- Joins the two hollow castings that form one link of a robot's hanging torso. Datum: the plane midway between their end faces, which stand 12 mm apart.
- Each casting is 118 mm across. Its end has a recess 112 mm wide and 2 mm deep, then a flange 8 mm thick with an 80 mm bore.
- Each flange has six 6.6 mm holes on a 94 mm circle, at 15, 75, 135, -30, -90 and -120° from the crown, as seen from inside that casting. The two crowns line up. M6 × 16 screws come from inside.
- Cables pass through the middle.
- Bending: up to 480 N m when the joint above brakes.
- Visible from the room. Three a year.

The castings face each other, so their hole patterns are mirror images. Laid over each other, the twelve places never coincide; the closest are 15° apart, or 12.3 mm. Each screw can therefore have its own M6 thread right through the ring, and no screw meets another.

The ring is 16 mm long, with an 80 mm bore for the cables. A spigot of 111.9 mm at each end centres a casting and bears on the floor of its recess. The 118 mm band between them is 11.5 mm wide, which leaves 0.25 mm at each side, so only one pair of faces bears.

Spread evenly, 480 N m would load the worst screw with 4 × 480 / (6 × 0.094) = 3.4 kN. The screws stand unevenly, though: reckoned about their own centre, and with the bending in its worst direction, the one at 135° takes 4.4 kN. That is about half of an M6's preload of about 9 kN. It is turned from 6061-T6 bar in two set-ups, drilled, tapped and painted black on the band alone. The spigots, their end faces and the threads stay bare, as a coat of 0.05 mm would fill the spigots' play.

CAD program (CadQuery, mm):

```python
"""Large coupler."""

from math import cos, radians, sin
import cadquery as cq

LEAD = 0.5
TUBE = 59  # tube is the radius of its end
# pilot: the recess in a casting's end; tube_bore, tube_bolts, tube_angles: its flange's bore, screw circle and screws
PILOT = 112
TUBE_BORE = 80
TUBE_BOLTS = 94
TUBE_ANGLES = (15, 75, 135, -30, -90, -120)
PILOT_H = 2
SPIGOT_PLAY = 0.1
RELIEF = 0.25
COUPLER_W = 12


def polar(r, angle):
    return (r * cos(radians(angle)), r * sin(radians(angle)))


def tube_bolts(side):
    """The M6 of a tube's flange. side 1: as the elbow has them; -1: as the piece that faces it."""
    return [polar(TUBE_BOLTS / 2, side * a) for a in TUBE_ANGLES]


def coupler_plan():
    """The band in the middle of a link: each elbow is screwed to it from inside."""
    d, w = 2 * TUBE, COUPLER_W / 2 - RELIEF
    pilot, out = PILOT - SPIGOT_PLAY, COUPLER_W / 2 + PILOT_H
    band = cq.Workplane("XY").circle(d / 2).extrude(w, both=True).faces("<Z or >Z").edges().chamfer(0.8)
    spigots = cq.Workplane("XY").circle(pilot / 2).extrude(out, both=True).faces("<Z or >Z").edges().chamfer(LEAD)
    return (
        band.union(spigots)
        .faces(">Z").workplane(origin=(0, 0, out))
        .hole(TUBE_BORE)
        .pushPoints([p for side in (1, -1) for p in tube_bolts(side)])
        .hole(6)
    )


result = coupler_plan()
```
